A pod lands on this nozzle and gets nitrogen through it; 4,000 a year. Measure down from its sealing face. The pod's rubber grommet is 6.35 to 14.5 mm inside, about 23 mm outside, up to 2 mm off centre.

A spring, 19.6 mm inside, pushes up at 1.5 mm depth with about 2 N. The nozzle hangs through a 14 mm hole whose upper rim lies 11 mm down at rest. It must float 2.5 mm sideways there and stop on that rim after 4 mm of travel. A centring ring, 8.1 mm bore and 3.5 mm long, sits from 11.5 to 15 mm, held below by a DIN 471 ring for an 8 mm shaft. An M5 elbow seats at 16.5 mm; it's tightened last, when only the sealing face can be reached. The gas must stay free of particles and oil.

Rubber seals best here against plain flat metal. The disc is 23 mm across with a 0.8 mm edge radius, so its flat reaches 10.7 mm from the centre. The widest grommet, 2 mm off, reaches 9.25 mm, which leaves 1.45 mm of contact.

Below the disc the diameters step down, each with its own job. An 18.6 mm step centres the spring. A 15.5 mm hub ends at 7 mm and lands on the 14 mm hole's rim after 4 mm. A 9 mm neck gives the 2.5 mm float, and its lower end, at 11.4 mm, keeps the centring ring down with 0.1 mm of play. The 8 mm stem carries the retaining groove and the M5 port, with 1.3 mm of wall between them.

The bore is 3.1 mm. A 3 mm hexagon broached into its top lets a key hold the nozzle while the elbow is tightened.

It is turned from 316L and electropolished, because the gas touches it last before the pod.

The model, in build123d:

```python
"""Nozzle."""

import math
from build123d import *

FOOT_H, PLATE_T = 28, 3
TOP = FOOT_H + PLATE_T
ELBOW_Z = 10  # axis of the elbow's tube with no pod on the nozzle; this and the other heights count from the shelf under the product, which the elbow clears by 0.8 at full stroke
FACE_Z, STROKE = TOP + 4.5, 4  # with no pod on it; a seated pod's grommet pushes the face down by 0.3 to 3.8
DISC_D, DISC_T, DISC_R, BORE_D, MOUTH_D = 23, 1.5, 0.8, 3.1, 5
KEY_AF, KEY_L = 3, 4.5  # hexagon socket in the bore: a key holds the nozzle while its elbow is tightened
GUIDE_D, GUIDE_L, HUB_D, NECK_D, STEM_D = 18.6, 1.5, 15.5, 9, 8
GROOVE_D = 7.6
GROOVE_W = 0.9
M5_PORT = [(5, 5.5), (4.2, 7.5)]  # for M5 push-in fittings
FRAME_H = 6
POCKET_L = 3.5
SEAT_LAND = 0.5
FLANGE_T = 1.5
SEAT_L = FRAME_H - POCKET_L - SEAT_LAND
FLOOR_Z = FOOT_H - POCKET_L
CONE_Z = FLOOR_Z - SEAT_LAND
HUB_END = FACE_Z - FLOOR_Z - STROKE  # the hub lands on the upper rim of the 14 mm hole before the spring is solid
GROOVE_AT = FACE_Z - CONE_Z + SEAT_L + FLANGE_T
NECK_END = FACE_Z - CONE_Z - 0.1
ELBOW_H = 9
NOZZLE_L = FACE_Z - ELBOW_Z - ELBOW_H
DOWN = (Align.CENTER, Align.CENTER, Align.MAX)
DRILL_POINT = 140


def drilled(*steps):
    """Cuts a stepped hole with a drill's point down from each current place."""
    for d, depth in steps:
        Cylinder(d / 2, depth, align=DOWN, mode=Mode.SUBTRACT)
    with Locations((0, 0, -depth)):
        Cone(0, d / 2, d / 2 / math.tan(math.radians(DRILL_POINT / 2)), align=DOWN, mode=Mode.SUBTRACT)


def hexagon(across_flats, height, mode=Mode.ADD):
    """A hexagon that stands on z = 0, or hangs under it if the height is negative."""
    with BuildPart() as prism:
        with BuildSketch():
            RegularPolygon(across_flats / 2, 6, major_radius=False)
        extrude(amount=height)
    add(prism.part, mode=mode)


with BuildPart() as nozzle:
    Cylinder(DISC_D / 2, DISC_T, align=DOWN)
    fillet(nozzle.faces().sort_by(Axis.Z)[-1].edges(), DISC_R)
    for d, end in ((GUIDE_D, DISC_T + GUIDE_L), (HUB_D, HUB_END), (NECK_D, NECK_END), (STEM_D, NOZZLE_L)):
        Cylinder(d / 2, end, align=DOWN)
    with BuildSketch(Plane.XY.offset(-GROOVE_AT)):
        Circle(STEM_D / 2)
        Circle(GROOVE_D / 2, mode=Mode.SUBTRACT)
    extrude(amount=-GROOVE_W, mode=Mode.SUBTRACT)
    CounterSinkHole(BORE_D / 2, MOUTH_D / 2, counter_sink_angle=90)
    hexagon(KEY_AF, -KEY_L, Mode.SUBTRACT)
    with Locations(Location((0, 0, -NOZZLE_L), (180, 0, 0))):
        drilled(*M5_PORT)

result = nozzle.part
```
